Each track frame carries a rocking pair of rollers under its middle. This part hangs the pivot's boss from the frame, at a point where the track's recoil spring runs straight through.

Take the spring's axis as datum. The spring is 88 mm in diameter and is lowered in from above after welding. The frame's two side plates have their inner faces 60 mm to each side; their lower edges are 38 mm below the axis and they run up well past the spring. The boss is a 50 mm round, 112 mm long, lying across the frame with its top 65 mm below the axis. Rocker plates swing beneath the side plates, also with inner faces at 60 mm.

When the machine crests a bump, one bogie takes 6 kN upward. All of it is welded and lives in mud. Two per machine, 40 a year.

The spring takes the middle of the space, so the load has to go round it. I make a U from one 19 mm plate of S355, set across the frame and open at the top. Its slot is 91 mm wide, which leaves the spring 1.5 mm all round and lets it drop in.

The sides are 14.5 mm wide and are welded to the frame plates over 73 mm of height. Below the spring 19.5 mm of plate remains. Half of 6 kN crosses that section each way, 8 MPa in shear, and the welded boss stiffens it against bending.

Under the side plates the outline steps in by 8 mm and tapers to 90 mm at the boss. At full width it would rub on the rockers. Laser cutting gives the whole shape, and no face needs machining.

The model, in build123d:

```python
"""Bogie hanger."""

import math
from build123d import *

T19 = 19.05
BOSS = 50
IDLER = (-536, 250)
BOGIE = (50, 160)
FRAME_HALF = 60  # from the track's middle to the side plates
SEAT_D = 88


def outline(corners, plane=Plane.XY):
    """A sketch through corners (x, y) or (x, y, radius)."""
    with BuildSketch(plane) as face:
        with BuildLine():
            Polyline(*[c[:2] for c in corners], close=True)
        make_face()
        for x, y, radius in (c for c in corners if len(c) == 3):
            fillet(face.vertices().sort_by_distance((x, y, 0))[0], radius)
    return face.sketch


def wrap(circles, grow=0, plane=Plane.XY):
    """The sketch that a band encloses round circles (x, y, radius), listed anticlockwise."""
    runs = []
    for (x0, y0, r0), (x1, y1, r1) in zip(circles, circles[1:] + circles[:1]):
        angle = math.atan2(y1 - y0, x1 - x0) - math.acos((r0 - r1) / math.hypot(x1 - x0, y1 - y0))
        out = Vector(math.cos(angle), math.sin(angle))
        runs.append((Vector(x0, y0) + out * (r0 + grow), Vector(x1, y1) + out * (r1 + grow)))
    with BuildSketch(plane) as face:
        with BuildLine():
            for (a, b), (c, _) in zip(runs, runs[1:] + runs[:1]):
                Line(a, b)
                TangentArc(b, c, tangent=b - a)
        make_face()
    return face.sketch


def cut(sketch, reach=2000):
    extrude(sketch, reach, both=True, mode=Mode.SUBTRACT)


low = BOGIE[1] + BOSS / 2 - IDLER[1]
with BuildPart() as hanger:
    extrude(outline([(-45, low), (45, low), (FRAME_HALF - 8, -38), (FRAME_HALF, -38), (FRAME_HALF, 35),
                     (-FRAME_HALF, 35), (-FRAME_HALF, -38), (8 - FRAME_HALF, -38)], Plane.YZ), T19 / 2, both=True)
    cut(wrap([(0, z, SEAT_D / 2 + 1.5) for z in (0, SEAT_D)], 0, Plane.YZ))  # the spring is lowered into it

result = hanger.part
```
